The left drive shaft of a pool cleaner has to shift between two gears. You design the carrier that moves it, 60,000 a year, in pool water.

Datum: the shaft's axis in its forward place, and the cam roller's mid-plane. The shaft's bearing, 24 mm across, lies from 0.7 mm inboard to 11.3 mm outboard. The roller (9 mm across, 8.3 mm wide) turns on a 3 × 14 mm pin 40.4 mm behind.

Two springs, 7.6 mm across with 0.9 mm wire, press on fixed seats 13.7 mm behind the axis and 18.5 mm above and below it. They are 14 mm long here and push back with 25 N each. A stalled pinion adds 60 N.

The carrier moves back 3.85 mm at the roller, while the shaft tilts 1.7°, to a wall 34.3 mm behind. An opening in this wall, ±6 mm in height, lets the roller and its mounting through. The pocket allows ±14.6 mm in height at the shaft, 22.8 mm above and 25.3 mm below at the springs, and 11.7 mm inboard to 14.1 mm outboard.

Roller and springs act in one plane, and the bearing's middle lies only 5.3 mm outboard of it, so one acetal piece joins them and slides in its pocket without grease.

The bearing sits in a round housing of 28.4 mm, with about 2.2 mm of wall and a lip at the outer end. Its seat is straight for 2.8 mm and drafted beyond.

Behind it a frame leads to a cross bar with two lugs for the springs. Each lug has a 5.1 mm post, 12 mm long, which keeps the spring from buckling and stops 2 mm short of the seat. The bar's flat back lands on the pocket's wall and sets the depth of mesh in reverse.

The roller runs in a fork with a 9.2 mm gap, and its pin is pressed into both cheeks. The frame is hollowed from both sides to a 2 mm web. The inboard face falls away by 0.7 mm toward the back, which gives room for the tilt. The mould parts across the middle, and a slide forms the fork.

CAD program (CadQuery, mm):

```python
"""Steering slide. x points forward, y up and z inboard; the shaft's axis in its forward place is at x = 71.2, y = 0, and the roller's mid-plane at z = 0. A bearing housing, a frame with two spring lugs, and a fork for the cam's roller."""

import math
import cadquery as cq

WALL = 2.5
DRAFT = 0.6
PLAY = 0.3
PRESS = 0.03
WHEEL_MODULE = 1
PINION_TEETH = 9
RING_TEETH = 151
PINION_SHIFT = 0.4
RING_SHIFT = 0.6
DRIVE_Y = WHEEL_MODULE * ((RING_TEETH - PINION_TEETH) / 2 + RING_SHIFT - PINION_SHIFT)
BEARING_D = 24
RACE_R = 9
MODULE = 1.2
TURBINE_TEETH = 12
IDLER_TEETH = 24
DRIVE_TEETH = 29
IDLER_2_Y = DRIVE_Y - MODULE * (DRIVE_TEETH + IDLER_TEETH) / 2
IDLER_1_Y = IDLER_2_Y - MODULE * IDLER_TEETH
TURBINE_Y = IDLER_1_Y - MODULE * (IDLER_TEETH + TURBINE_TEETH) / 2
SLIDE_X = -94
SLIDE_IN_X = -83
SLIDE_OUT_X = -107.3
SLIDE_R, SLIDE_BACK_Y, SLIDE_SHOULDER, LUG_Z, LUG_W = 14.2, 41, 2, 22.1, 14
CAM_R = 37.5
CAM_W = 8
CAM_Y = TURBINE_Y - 0.12  # the springs take up the play of cam and roller on their shafts, and both are drawn so
SLIDE_BEARING_X = SLIDE_OUT_X + SLIDE_SHOULDER
CAM_ROLLER_D, ROLLER_PIN_D, ROLLER_PIN_L, FORK_GAP = 9, 3, 14, CAM_W + 4 * PLAY
CAM_ROLLER_Y = CAM_Y + CAM_R + CAM_ROLLER_D / 2
ROLLER_PIN_Y = CAM_ROLLER_Y - 0.09
SPRING_D = 7.6
SPRING_WIRE = 0.9
SPRING_FITTED = 14
SPRING_Z = 18.5
SIDES = (1, -1)


def lean(depth, draft=DRAFT):
    return depth * math.tan(math.radians(draft))


def rect(x0, x1, y0, y1):
    return cq.Sketch().polygon([(x0, y0), (x1, y0), (x1, y1), (x0, y1), (x0, y0)])


def disc(r, x=0, y=0):
    return cq.Sketch().push([(x, y)]).circle(r)


def prism(sketch, start, end, draft=DRAFT):
    """The sketch, laid at height start and drawn to end; its walls lean in by the draft on the way."""
    return cq.Workplane("XY", origin=(0, 0, start)).placeSketch(sketch).extrude(end - start, taper=draft)


def parted(sketch, low, parting, high):
    """A body with draft both ways from the mould's parting."""
    return prism(sketch, parting, low).union(prism(sketch, parting, high))


outer, inner, lug, floor = SLIDE_OUT_X - SLIDE_X, SLIDE_IN_X - SLIDE_X, SLIDE_BACK_Y + WALL, SLIDE_BEARING_X - SLIDE_X
seat_r = BEARING_D / 2 - PRESS
body = (
    cq.Sketch()
    .segment((DRIVE_Y, SLIDE_R), (SLIDE_BACK_Y, SLIDE_R))
    .segment((SLIDE_BACK_Y, -SLIDE_R))
    .segment((DRIVE_Y, -SLIDE_R))
    .arc((DRIVE_Y + SLIDE_R, 0), (DRIVE_Y, SLIDE_R))
    .assemble()
)
room = rect(lug, DRIVE_Y - 7, WALL - SLIDE_R, SLIDE_R - WALL).vertices().fillet(1).reset()

slide = parted(body, outer, 0, inner)
slide = slide.union(parted(rect(SLIDE_BACK_Y, lug, -LUG_Z, LUG_Z), -LUG_W / 2, 0, LUG_W / 2))

# the rooms stop short of the bearing housing, whose wall thickens towards the web
for start, end in ((outer, -1), (inner, 1)):
    housing = prism(disc(SLIDE_R + 0.3, DRIVE_Y), start, end, -DRAFT)
    slide = slide.cut(prism(room, start, end).cut(housing))

swing_room = (
    cq.Workplane("XZ")
    .polyline([
        (DRIVE_Y - SLIDE_R, inner),
        (SLIDE_BACK_Y - 1, inner - 0.7),
        (SLIDE_BACK_Y - 1, inner + 1),
        (DRIVE_Y - SLIDE_R, inner + 1),
    ])
    .close()
    .extrude(LUG_Z, both=True)
)
slide = slide.cut(swing_room)

bearing_seat = (
    cq.Workplane("XZ", origin=(DRIVE_Y, 0, 0))
    .polyline([
        (0, outer),
        (RACE_R + 1, outer),
        (RACE_R + 1, floor),
        (seat_r, floor),
        (seat_r, floor + 2.8),
        (seat_r + lean(inner - floor - 2.8), inner),
        (0, inner),
    ])
    .close()
    .revolve(360, (0, 0), (0, 1))
)
slide = slide.cut(bearing_seat)

# each arm of the fork is a tapering bar that runs a little way into its round end
fork_root, fork_r, overlap = SLIDE_BACK_Y + 1, 3.6, 0.4
tip_x = ROLLER_PIN_Y - overlap
tip_y = fork_r - overlap * (5 - fork_r) / (fork_root - ROLLER_PIN_Y)
bar = cq.Sketch().polygon([(fork_root, 5), (tip_x, tip_y), (tip_x, -tip_y), (fork_root, -5), (fork_root, 5)])
for side in SIDES:
    start, end = FORK_GAP / 2 * side, ROLLER_PIN_L / 2 * side
    arm = prism(bar, start, end).union(prism(disc(fork_r, ROLLER_PIN_Y), start, end))
    slide = slide.union(arm)

roller_pin = cq.Workplane("XY", origin=(ROLLER_PIN_Y, 0, 0)).circle(ROLLER_PIN_D / 2 - 0.04).extrude(ROLLER_PIN_L, both=True)
slide = slide.cut(roller_pin)

spring_pins = (
    cq.Workplane("YZ", origin=(lug - 0.5, 0, 0))
    .pushPoints([(SPRING_Z * side, 0) for side in SIDES])
    .circle(SPRING_D / 2 - SPRING_WIRE - 0.35)
    .extrude(SPRING_FITTED - 2 + 0.5, taper=3)
)
slide = slide.union(spring_pins)

result = slide
```
